Where a servo's lead leaves the case, something must keep tugs and bends away from the solder joints. The lead is a flat ribbon of three 1.3 mm cores. Measured from the case's end face and the top of the bottom cover, it passes at a height of 2.7 mm through a 1.2 mm wall, in a notch 5.8 mm wide and 4.6 mm high that the bottom cover closes; inside, there is 7.6 mm of width, and a circuit board begins 2.45 mm from the end face. The lead is drawn through before soldering. It is used outdoors on models, and 20,000 are needed a year.

The part has to grip the ribbon, bend with it and stay in the wall without a fastener. Rubber does all three, and EPDM stands up to weather.

A groove 1.2 mm wide takes the wall. Inside it a flange 7.2 mm wide and 1.0 mm thick overlaps the notch by 0.7 mm each side, so a pull on the lead draws it against the wall, and it ends 0.25 mm short of the board. The bottom cover then traps it from below.

The slot is 3.7 x 1.1 mm, 0.2 mm less than the ribbon each way, so it grips. Its mouth flares over the last 1.5 mm, which leads the ribbon in and spares it a sharp edge.

Outside, a nose 4.8 mm long tapers by 4 degrees, so it grows softer toward the tip and spreads the bend.

CAD program (CadQuery, mm):

```python
"""Strain relief. Its origin lies on the case's end face; the groove takes the case's wall."""

import math

import cadquery as cq

WALL = 1.2
CORE_D = 1.3
LEAD_H = 2.7
RELIEF_H, RELIEF_NECK_W, RELIEF_W, RELIEF_FLANGE_T = 4.6, 5.8, 7.2, 1.0
RELIEF_NOSE_L, RELIEF_NOSE_H, RELIEF_TAPER = 4.8, 3.8, 4.0
RELIEF_FLARE, RELIEF_FLARE_L = 0.4, 1.5  # leads the ribbon in
RELIEF_SLOT = (3 * CORE_D - 0.2, CORE_D - 0.2)  # grips the ribbon


def relief_passage(beyond=0.0):
    """The slot for the ribbon, flared at the nose; it runs on so far outside."""
    def across(x):
        return cq.Workplane("YZ", origin=(x, 0, LEAD_H))

    mouth = [size + 2 * RELIEF_FLARE for size in RELIEF_SLOT]
    passage = (
        across(-RELIEF_NOSE_L)
        .slot2D(*mouth)
        .workplane(offset=RELIEF_FLARE_L)
        .slot2D(*RELIEF_SLOT)
        .loft()
    )
    passage = passage.union(
        across(RELIEF_FLARE_L - RELIEF_NOSE_L)
        .slot2D(*RELIEF_SLOT)
        .extrude(RELIEF_NOSE_L - RELIEF_FLARE_L + WALL + RELIEF_FLANGE_T)
    )
    if beyond:
        passage = passage.union(across(-RELIEF_NOSE_L).slot2D(*mouth).extrude(-beyond))
    return passage


def nose_section(inset=0.0):
    """The nose's rounded outline, drawn in by the inset."""
    return (
        cq.Sketch()
        .rect(RELIEF_W - 2 * inset, RELIEF_NOSE_H - 2 * inset)
        .vertices()
        .fillet(0.6 - inset)
    )


passage = relief_passage()
nose_inset = RELIEF_NOSE_L * math.tan(math.radians(RELIEF_TAPER))
nose = (
    cq.Workplane("YZ", origin=(-RELIEF_NOSE_L, 0, LEAD_H))
    .placeSketch(
        nose_section(nose_inset),
        nose_section().moved(cq.Location(cq.Vector(0, 0, RELIEF_NOSE_L))),
    )
    .loft()
)
neck = cq.Workplane().box(WALL, RELIEF_NECK_W, RELIEF_H, centered=(False, True, False))
flange = (
    cq.Workplane(origin=(WALL, 0, 0))
    .box(RELIEF_FLANGE_T, RELIEF_W, RELIEF_H, centered=(False, True, False))
)
relief = neck.union(flange).union(nose).cut(passage)

result = relief
```
